- Turns the up-and-down travel of a gripper's yoke into the sideways travel of one jaw. 2,000 a year.
- Datum: the pivot, a bronze bush 5.03 mm across and 6 mm long, pressed into this part.
- Jaw pin, 2.5 mm: moves on a straight line 10.5 mm above the pivot, 4 mm to each side.
- Yoke pin, 2.5 mm: moves on a vertical line 7 mm beside the pivot, 2.67 mm up and down.
- Both pins sit in clevises 2.7 mm wide.
- At peak grip the jaw takes 45 N and the yoke pushes with 84 N.
- The jaw should follow with as little play as possible. Greased, ten grips a minute.

Both pins run on straight lines while the lever swings, so each arm ends in an open fork. With the forks square to each other, the ratio stays 10.5 : 7 over the whole swing of 21° each way.

Contact decides the material. The yoke pin presses with 84 / cos 21° = 90 N on 2.5 mm of flat, a line pressure of about 1,030 N/mm². Mild steel would dent; wear plate of 450 HB stands it and can still be milled, so there is no hardening to warp the forks.

The plate is 2.5 mm thick, 0.2 mm less than the clevises. Both forks and the bush's hole are cut in one set-up. The forks are finished to 2.52 mm, which leaves 0.02 mm on the pin.

At full swing the jaw pin is 11.2 mm from the pivot, so that arm is 12.2 mm long; the other needs 7.5 and gets 8.4 mm. An 8.4 mm hub leaves 1.7 mm round the bush, and a 3.2 mm fillet joins the arms.

The model, in CadQuery:

```python
"""Lever."""

import cadquery as cq

LEAD_IN = 0.3
PIN_D = 2.5
JAW_ARM = 10.5
NUT_ARM = 7
LEVER_T, ARM_W, HUB_D, FORK_PLAY, FORK_ROOT, FORK_TIP_R = 2.5, 5.8, 8.4, 0.02, 0.3, 0.8
FORK_W = PIN_D + FORK_PLAY  # finished to a gauge pin; forks and bush together leave a jaw 0.09 of play
JAW_FORK_L = 12.2
NUT_FORK_L = 8.4
LEVER_FILLET = 3.2
BUSH_D = 5


def edges_at(points):
    """Selector for the upright edges at the given points."""
    d = 0.1
    first, *rest = [cq.selectors.BoxSelector((x - d, y - d, -d), (x + d, y + d, d)) for x, y in points]
    for selector in rest:
        first = first + selector
    return first


def lever_blank():
    """The bell crank without its slots: jaw arm along +y, nut arm along -x."""
    half = ARM_W / 2
    nut_arm = cq.Workplane("XY").box(NUT_FORK_L, ARM_W, LEVER_T).translate((-NUT_FORK_L / 2, 0, 0))
    hub = cq.Workplane("XY").circle(HUB_D / 2).extrude(LEVER_T / 2, both=True)
    return (
        cq.Workplane("XY")
        .box(ARM_W, JAW_FORK_L, LEVER_T, centered=(True, False, True))
        .union(nut_arm)
        .edges(edges_at([(-half, half)]))
        .fillet(LEVER_FILLET)
        .edges("|Z and (>Y or <X)")
        .fillet(FORK_TIP_R)
        .union(hub)
    )


slots = (
    cq.Workplane("XY")
    .pushPoints([(0, JAW_FORK_L)])
    .slot2D(2 * (JAW_FORK_L - JAW_ARM + FORK_ROOT) + FORK_W, FORK_W, 90)
    .pushPoints([(-NUT_FORK_L, 0)])
    .slot2D(2 * (NUT_FORK_L - NUT_ARM + FORK_ROOT) + FORK_W, FORK_W)
    .extrude(LEVER_T, both=True)
)
mouths = [(s * FORK_W / 2, JAW_FORK_L) for s in (-1, 1)] + [(-NUT_FORK_L, s * FORK_W / 2) for s in (-1, 1)]

lever = (
    lever_blank()
    .cut(slots)
    .edges(edges_at(mouths))
    .chamfer(LEAD_IN)
    .faces(">Z")
    .workplane(origin=(0, 0, 0))
    .hole(BUSH_D)
)

result = lever
```
